Where a gear case bolts to the front of a spindle box, one small part has two jobs: centre the case on the box, so that the gears mesh at the right distance, and hold the front bearing's outer ring in place.

The box has a 100 mm bore. The bearing's ring lies in it with its front face 6.75 mm behind the box's face; that face runs from 92 to 100 mm in diameter. The rollers' cage turns just inside and stands 1 mm out in front of the ring. The case has a recess of 100 mm diameter and 6 mm depth facing the bore. Lengths of the bearing parts scatter by some hundredths and must be evened out at assembly. Grease is present; we need 12 a year.

A ring that sits half in each bore does both jobs, and needs no pilot machined on either large piece. It is turned from C45 hollow bar.

Its outside is 99.96 mm, a close slip fit in both 100 mm bores, so case and box share one axis. It is 12.55 mm long: 6.55 mm in the box and 6 mm in the case's recess. When the case is screwed on, the ring presses the bearing's outer ring home through shims, which take up the scatter in length. From the recess's floor to the bearing's ring there are 12.75 mm. A ring that filled them all would leave the shims no room: where the bearing parts come out some hundredths long, the case would stand off the box by as much. So the ring is 0.2 mm shorter, and shims of about 0.2 mm, chosen at assembly, make up the length. They lie against the bearing's ring and are cut to this ring's own diameters, so that they too stay clear of the cage.

The bore is 93 mm. It leaves a wall of about 3.5 mm, which lies wholly over the bearing ring's face, since that begins at 92 mm. Nothing reaches inward toward the cage. The edges have 0.5 mm chamfers, small enough to keep most of the short fit.

CAD program (build123d, mm):

```python
"""Cup ring. Pilots the gear case on the spindle box, and clamps the front bearing's outer ring (its cup). z = 0 is the end in the case's recess, and the box's face lies at z = 6.
It is shorter than its room by SHIM_ROOM, for shims at the cup's end that take up the scatter of the bearing parts; they are not drawn"""

from build123d import *

BOX_X0 = 790
BORE = 100
RING_SEAT = 6
TAPER_T = 22.75
TAPER_C = 18
FRONT_CONE_X = 792
FRONT_CUP_X = FRONT_CONE_X + TAPER_T
LEAD_IN = 0.8
SHIM_ROOM = 0.2  # thinner shims suit long bearing parts, thicker ones short parts


def outline(corners, plane=Plane.XY):
    """A sketch through the corners (x, y) or (x, y, radius)."""
    area = sum(a[0] * b[1] - a[1] * b[0] for a, b in zip(corners, corners[1:] + corners[:1]))
    with BuildSketch() as sketch:
        Polygon(*[c[:2] for c in (corners if area > 0 else corners[::-1])], align=None)
        for c in corners:
            if len(c) > 2:
                fillet(sketch.vertices().sort_by_distance((c[0], c[1], 0))[0], c[2])
    return plane * sketch.sketch


def stepped(outside, inside=(), start=0, edge=LEAD_IN):
    """Half section of a turned piece: steps (diameter, end z) outside and inside, every outer corner chamfered."""
    def side(steps, sign):
        points, z = [], start
        for k, (d, end) in enumerate(steps):
            rise = [(d - steps[j][0]) * sign / 2 if 0 <= j < len(steps) else 99 for j in (k - 1, k + 1)]
            a, b = [min(edge, h / 2) if h > 0 else 0 for h in rise]
            points += [(d / 2 - sign * a, z), (d / 2, z + a)] if a else [(d / 2, z)]
            points += [(d / 2, end - b), (d / 2 - sign * b, end)] if b else [(d / 2, end)]
            z = end
        return points
    core = side(inside, -1) if inside else [(0, start), (0, outside[-1][1])]
    return outline(side(outside, 1) + core[::-1], Plane.XZ)


length = FRONT_CUP_X - TAPER_C - BOX_X0 + RING_SEAT - SHIM_ROOM
with BuildPart() as part:
    revolve(stepped([(BORE - 0.04, length)], [(93, length)], edge=0.5), Axis.Z)

result = part.part
```
